Two of a small quadcopter's four rotors turn clockwise, seen from above. This is their propeller; 120,000 a year.

Datum: the motor's top face on the shaft's axis, z up, mm.

- Shaft: 1.0 diameter, plain, standing 5 out of the motor.
- Thrust: 19 g at about 21,000 rpm, for no more than 1.15 mN·m. Peaks reach 26,500 rpm and 1.65 mN·m.
- Room: the guard's inner wall is at radius 32.1; keep 2 clear. Spokes below rise to z 0 at radius 26 and z 3.2 at radius 32.8. A guard above begins at z 10.
- Customers replace it by hand, and the pull must not draw the motor out of its press seat.
- It hits walls and furniture often.
- The moulder can't fill broad sections thinner than 0.7.

Frequent knocks rule out a brittle blade, so this is moulded PP. Two blades span 60 mm, which leaves 2.1 mm to the guard, with a pitch of 25 mm. The torque at 19 g is estimated at 1.0 mN·m and has to be tested.

The blades are cambered, with a round nose and a thinned tail. They widen to 8.1 mm at radius 12. Their middle is 0.75 mm thick over much of the span, close to what the moulder can fill.

At 26,500 rpm one 0.11 g blade, centred at radius 16, pulls about 13.5 N. On the roughly 3.5 mm² section at the hub that is about 4 MPa, which is low for PP.

The 1.02 mm bore centres the shaft, and three short crush ribs leave 0.88 mm to grip it. I estimate that it pulls off at 14 N. The same grip at 0.5 mm radius holds 7 mN·m, four times the peak torque. The hub starts 0.5 mm above the motor, so it doesn't rub.

The model, in CadQuery:

```python
"""Propeller CW. The origin is on the shaft's axis, 21.4 below the motor's top face; z is up."""

import math
import cadquery as cq

MOTOR_L = 20
MOTOR_Z = 1.4
SHAFT_OUT = 5
HUB_D, HUB_Z, HUB_TOP, BLADE_Z, CAMBER = 4.3, 21.9, 30, 25.6, 0.04
HUB_BORE, HUB_GRIP_D, HUB_GRIP_L = 1.02, 0.88, 1.5
BLADE = [(1, 3, 1.8, 1.2), (4.5, 5, 2.4, 1.05), (8, 7.1, 2.7, 0.9), (12, 8.1, 2.5, 0.8), (16, 8, 2, 0.75),
         (20, 7.3, 1.5, 0.75), (24, 6.2, 1, 0.75), (27, 5, 0.7, 0.75), (29, 3.7, 0.5, 0.7), (30, 1.8, 0.25, 0.6)]
BLADE_EDGE, BLADE_NOSE, BLADE_TAIL = 0.25, 1.2, 1.6  # the land at the parting; the lengths over which the nose rounds and the tail thins to it
CHORD_SHARES = (0, 0.02, 0.07, 0.16, 0.3, 0.5, 0.65, 0.78, 0.89, 1)


def crush_ribs(grip_d, r, root, end, lead, angle):
    """Three straight round ribs that leave grip_d between them, and run out to a point over the length of lead."""
    tip = end + math.copysign(lead, end - root)
    rib = (
        cq.Workplane("XZ")
        .polyline([(0, root), (r, root), (r, end), (r / 5, tip), (0, tip)])
        .close()
        .revolve(360, (0, 0, 0), (0, 1, 0))
        .val()
    )
    return cq.Workplane("XY").polarArray(grip_d / 2 + r, angle, 360, 3).eachpoint(lambda loc: rib.moved(loc))


def camber_line(hand, chord, rise, share):
    """y and z of a blade's middle line at that share of the chord from the leading edge."""
    return hand * chord * (0.5 - share), BLADE_Z + rise * (0.5 - share) + 4 * CAMBER * chord * share * (1 - share)


def half_thickness(chord, thick, share):
    """An ellipse at the nose, and a parabola at the tail."""
    nose = max(1 - share * chord / min(BLADE_NOSE, 0.35 * chord), 0)
    tail = max(1 - (1 - share) * chord / min(BLADE_TAIL, 0.65 * chord), 0)
    return (BLADE_EDGE + (thick - BLADE_EDGE) * math.sqrt(1 - nose ** 2) * (1 - tail ** 2)) / 2


hand = -1

shoulder, floor_z = (HUB_D / 2 - 0.03, HUB_TOP - 2.6), MOTOR_Z + MOTOR_L + SHAFT_OUT

knots = [math.sqrt(share) for share in CHORD_SHARES]
sections = []
for r, chord, rise, thick in BLADE:
    rows = [(*camber_line(hand, chord, rise, share), half_thickness(chord, thick, share)) for share in CHORD_SHARES]
    back, face = ([(y, z + way * half) for y, z, half in rows] for way in (1, -1))
    section = (
        cq.Workplane("YZ", origin=(r, 0, 0))
        .spline(back, parameters=knots)
        .lineTo(*face[-1])
        .spline(face[::-1], parameters=[1 - knot for knot in reversed(knots)])
        .close()
    )
    sections.append(section.val())
blade = cq.Workplane(obj=cq.Solid.makeLoft(sections))

hub = (
    cq.Workplane("XZ")
    .polyline([(0.4, HUB_TOP), (0, HUB_TOP), (0, floor_z), (HUB_BORE / 2, floor_z), (HUB_BORE / 2, HUB_Z + 0.3),
               (HUB_BORE / 2 + 0.3, HUB_Z), (HUB_D / 2 - 0.1, HUB_Z), (HUB_D / 2, BLADE_Z)])
    .lineTo(*shoulder)
    .tangentArcPoint((0.4, HUB_TOP), relative=False)
    .close()
    .revolve(360, (0, 0, 0), (0, 1, 0))
)

result = (
    hub
    .union(blade)
    .union(blade.rotate((0, 0, 0), (0, 0, 1), 180))
    .union(crush_ribs(HUB_GRIP_D, 0.15, floor_z + 0.1, floor_z - HUB_GRIP_L, 0.5, 90))
)
```
